A plug pushed into the side of a drone by hand closes its motor circuit, and its socket needs a firm seat inside the 1 mm left flank that stands 100 N of push and pull. Take the middle of the socket's mouth as datum: the socket is 22 mm long (fore and aft), 11 mm high and reaches 22 mm inwards, followed by two solder cups 5.5 mm thick and 8 mm long, 11 mm apart; the underside of a plywood tray lies 9 mm above the datum, and the flank has a 23 × 12 mm opening through which the socket goes in from outside. One drone has one seat, so 60 a year.

The flank alone is too thin to take a 100 N push, so the seat hangs from the tray and touches the flank as well. Its outer end follows the flank's inner curve, which makes printed PA12 the simple choice. Both faces are bonded.

The socket slides into a pocket of 22.4 × 11.4 mm, 0.2 mm larger on each side. Walls are 2 mm, and 3.2 mm above, where the block is carried up to the tray with 0.1 mm for glue.

At the pocket's end the 2 mm back wall leaves an opening of 18.5 × 7.5 mm. The solder cups and their leads pass through it, but the socket's body does not: about 100 mm² of shoulder stops it, which is 1 MPa under 100 N. The pull when the plug comes out is held by glue round the socket.

The part in CadQuery (millimetres):

```python
"""Arming seat, in the aircraft's coordinates: x to the left, y aft, z up. The middle of the socket's mouth is at (57, 283, -37)."""

import math
import cadquery as cq

BOND = 0.15                         # glue line
SKIRT = 6                           # a shell's form runs on past its rim by this much
HULL_WALL = 1.0
HULL = [(43, 19, 19, -19, 0, 0.8, 0), (70, 33, 30, -33, -1, 0.8, 0.3), (118, 47, 46, -51, -4, 0.8, 0.8), (200, 58, 59, -68, -8, 0.78, 1),
        (317, 62, 67, -77, -12, 0.78, 1), (450, 62, 69, -80, -12, 0.79, 1), (600, 58, 66, -80, -12, 0.81, 1), (750, 50, 59, -72, -8, 0.84, 1),
        (900, 41, 50, -55, -2, 0.87, 1), (1020, 30, 43, -36, 5, 0.9, 0.9), (1100, 23, 37, -17, 10, 0.9, 0.8), (1172, 14, 31, 3, 17, 0.9, 0.6)]
ARMING_AT, ARMING_MOUTH_X = (283, -37), 57                                          # y, z and x of the arming socket, under the battery tray
XT90, XT90_CUP, XT90_PITCH, SEAT_WALL = (22, 11, 22), (5.5, 8), 11, 2               # an XT90 is 30 long with its solder cups
BATTERY_TRAY_Z = -28


def smooth(rows, s):
    """The row at s, on curves that pass through the rows and never overshoot them."""
    def rate(i):
        return [(b - a) / (rows[i + 1][0] - rows[i][0]) for a, b in zip(rows[i], rows[i + 1])]

    def slope(i):
        if i in (0, len(rows) - 1):
            return rate(max(i - 1, 0))
        return [2 * p * q / (p + q) if p * q > 0 else 0 for p, q in zip(rate(i - 1), rate(i))]
    k = max(0, min(sum(r[0] <= s for r in rows) - 1, len(rows) - 2))
    h = rows[k + 1][0] - rows[k][0]
    t = (s - rows[k][0]) / h
    return [(1 + 2 * t) * (1 - t) ** 2 * a + t * (1 - t) ** 2 * h * p + t * t * (3 - 2 * t) * b + t * t * (t - 1) * h * q
            for a, b, p, q in zip(rows[k], rows[k + 1], slope(k), slope(k + 1))]


def sin(degrees):
    return math.sin(math.radians(degrees))


def cos(degrees):
    return math.cos(math.radians(degrees))


def curve(poles):
    """The cubic B-spline with these control points and evenly spaced knots, drawn through its points at the knots."""
    p = [cq.Vector(*pole) for pole in poles]
    points = [p[0],
              p[1] * (1 / 4) + p[2] * (7 / 12) + p[3] * (1 / 6),
              *((a + b * 4 + c) * (1 / 6) for a, b, c in zip(p[2:-4], p[3:-3], p[4:-2])),
              p[-4] * (1 / 6) + p[-3] * (7 / 12) + p[-2] * (1 / 4),
              p[-1]]
    return cq.Edge.makeSpline(points, tangents=[(p[1] - p[0]) * 3, (p[-1] - p[-2]) * 3],
                              parameters=[float(i) for i in range(len(points))], scale=False)


def closed(edge):
    return cq.Wire.assembleEdges([edge, cq.Edge.makeLine(edge.endPoint(), edge.startPoint())])


def hull_poles(y, inset):
    """Control points (x, z) of the left half of the fuselage's section: flat back, shoulder, flank and round belly."""
    _, w, top, belly, mid, s, k = smooth(HULL, y)
    a, b = smooth(HULL, y - 1), smooth(HULL, y + 1)
    w, top, belly = (v - way * inset * math.hypot(1, (b[i] - a[i]) / 2) for v, way, i in ((w, 1, 1), (top, 1, 2), (belly, -1, 3)))
    square = [(0.15, 0.992), (0.45, 0.975), (s - 0.13, 0.955), (s, 0.93), (s + 0.035, 0.8), (0.97, 0.35), (1.03, -0.15), (0.86, -0.65), (0.42, -0.98),
              (0.12, -0.994)]
    ring = [(r * sin(t), r * cos(t)) for r, t in ((1, 8), (1.01, 22), (1.01, 36), (1.01, 50), (1.01, 62), (1.02, 80), (1.04, 105), (1.04, 135),
                                                  (1.03, 160), (1, 173))]
    unit = [(p[0] + k * (q[0] - p[0]), p[1] + k * (q[1] - p[1])) for p, q in zip(ring, square)]
    skirt = SKIRT + inset
    return [(-skirt, top + 0.05 * skirt), *((u * w, mid + v * (top - mid if v > 0 else mid - belly)) for u, v in unit),
            (-skirt, belly - 0.05 * skirt)]


def hull(inset=0.0):
    """The left half of the fuselage, running on past the centre plane; an inset one is open at the nose."""
    first, last = HULL[0][0] - 3 * (inset > 0), HULL[-1][0] - inset
    stations = [first + (last - first) * (i / 27) ** 1.35 for i in range(28)]
    return cq.Solid.makeLoft([closed(curve([(x, y, z) for x, z in hull_poles(y, inset)])) for y in stations])


def arming(offset):
    """A workplane across the arming socket, this far outboard of its mouth."""
    return cq.Workplane("YZ", origin=(ARMING_MOUTH_X + offset, *ARMING_AT))


(width, height, depth), top = XT90, BATTERY_TRAY_Z - 0.1 - ARMING_AT[1]
bottom = -height / 2 - SEAT_WALL - 0.2

socket = arming(-depth).rect(width + 0.4, height + 0.4).extrude(depth + 10)
cups = arming(-2 * depth).rect(XT90_PITCH + XT90_CUP[0] + 2, XT90_CUP[0] + 2).extrude(2 * depth)

seat = (
    arming(-depth - SEAT_WALL)
    .center(0, (top + bottom) / 2)
    .rect(width + 2 * SEAT_WALL + 0.4, top - bottom)
    .extrude(depth + SEAT_WALL + 10)
    .intersect(cq.Workplane(obj=hull(HULL_WALL + BOND)))
    .cut(socket)
    .cut(cups)
)

result = seat
```
